A 6 A breaker pole makes and breaks its current with a swinging arm, 3,000 a year, that turns on a lever's sleeve 4.4 mm in diameter, between neighbours 2.2 mm apart. In mm up and forward from the sleeve's axis, contact closed: the flat silver face of the fixed contact, 4 mm in diameter, stands upright to the arm's motion at (2.5, -20); a coil spring with a 3 mm bore presses rearward with 7.2 N on the arm at (-8.5, 2); and a flexible 0.75 mm² lead is welded to its flank at (0, -12). The arm swings 20° away from the fixed contact to open, pushed forward at its tail by a 2 mm pin of the lever that stands at (-6.2, -2.8) while closed, and works in air at 54 °C.

Current and contact force both pass through this arm, so it is one flat piece of copper, silvered for the contact. At 2 mm thick it leaves 0.1 mm on each side between its neighbours. The tail puts the spring 8.5 mm from the axis and the nose is 20 mm away, which gives 7.2 x 8.5 / 20 = 3.1 N on the contact. A small peg on the tail enters the spring's bore and keeps it in place. The tail's rear edge stands 0.8 mm clear of the lever's pin while closed, so the spring's whole force reaches the contact. The nose is round, 5 mm across, so it meets the flat contact on a line even if the arm stands a degree or two out. The leg behind it steps back 1.2 mm, so that nothing else touches. At its narrowest the leg is 3.5 x 2 mm: 6 / 7 = 0.9 A/mm², and 3.1 x 14 / 4.1 = 11 MPa in bending, low enough for soft copper. The outline needs no bends, and at 3,000 a year laser cutting saves a die.

The model, in build123d:

```python
"""Contact arm."""

import math
from functools import cache
from build123d import *

PLAY = 0.2
HUB_D = 4.4
ARM_T, ARM_L, ARM_NOSE, ARM_SEAT = 2, 20, 2.5, (-8.5, 2)
CUT = Mode.SUBTRACT


def rect(w, l, at=(0, 0), r=0):
    with BuildSketch() as sketch:
        with Locations(at):
            RectangleRounded(w, l, r) if r else Rectangle(w, l)
    return sketch.sketch


def span(u0, u1, v0, v1):
    return rect(abs(u1 - u0), abs(v1 - v0), ((u0 + u1) / 2, (v0 + v1) / 2))


def disc(d, at=(0, 0)):
    with BuildSketch() as sketch:
        with Locations(at):
            Circle(d / 2)
    return sketch.sketch


def outline(points):
    points = list(points)
    if sum(a[0] * b[1] - b[0] * a[1] for a, b in zip(points, points[1:] + points[:1])) < 0:
        points.reverse()
    with BuildSketch() as sketch:
        Polygon(*points, align=None)
    return sketch.sketch


def merged(sketches, less=(), r=0):
    """Several sketches as one, with every corner that has room for it rounded to r."""
    with BuildSketch() as sketch:
        add(list(sketches))
        if less:
            add(list(less), mode=CUT)
        if r:
            ends = [(edge @ u, edge % u * (1 - 2 * u), edge.length) for edge in sketch.edges() if not edge.is_closed for u in (0, 1)]
            meets = [(v, *[(way, length) for at, way, length in ends if (at - v.center()).length < 1e-4][:2]) for v in sketch.vertices()]
            kinks = [(m[0], m[1][0].get_angle(m[2][0]), min(m[1][1], m[2][1])) for m in meets if len(m) == 3]
            fillet([v for v, angle, room in kinks if angle < 170 and 2.2 * r < room * math.tan(math.radians(angle / 2))], r)
    return sketch.sketch


def pad(sketches, start, end, plane=Plane.XY, draft=0, mode=Mode.ADD, blend=0):
    """Extrudes one sketch or several between two levels over a plane; draft narrows them toward the end, whose edges are rounded to `blend`."""
    solids = []
    for sketch in sketches if isinstance(sketches, list) else [sketches]:
        for face in sketch.faces():
            solid = Solid.extrude(face, (0, 0, abs(end - start)))
            if draft:
                solid = solid.draft(solid.faces() - solid.faces().filter_by(Plane.XY), Plane.XY, draft)
            if blend:
                solid = solid.fillet(blend, solid.edges().group_by(Axis.Z)[-1])
            solids.append(plane.offset(start).location * (solid if end > start else solid.mirror(Plane.XY)))
    add(solids, mode=mode)


@cache
def make_contact_arm():
    """Its spring bears on the tail; the silvered nose is the moving contact. Up is +Y and forward is +Z."""
    u, v = ARM_SEAT
    leg = outline([(2.2, 0), (1.3, -6), (1.3, -12), (1.8, -ARM_L), (-2.2, -ARM_L), (-2.2, 0)])
    blank = [disc(HUB_D + 4.2), leg, disc(2 * ARM_NOSE, (0, -ARM_L)), span(u - 2.5, 0, -1, v), span(u - 1, u + 1, 0, v + 1.2)]
    with BuildPart() as arm:
        pad(merged(blank, [disc(HUB_D + PLAY)], 0.4), -ARM_T / 2, ARM_T / 2, Plane.YZ)
    return arm.part


result = make_contact_arm()
```
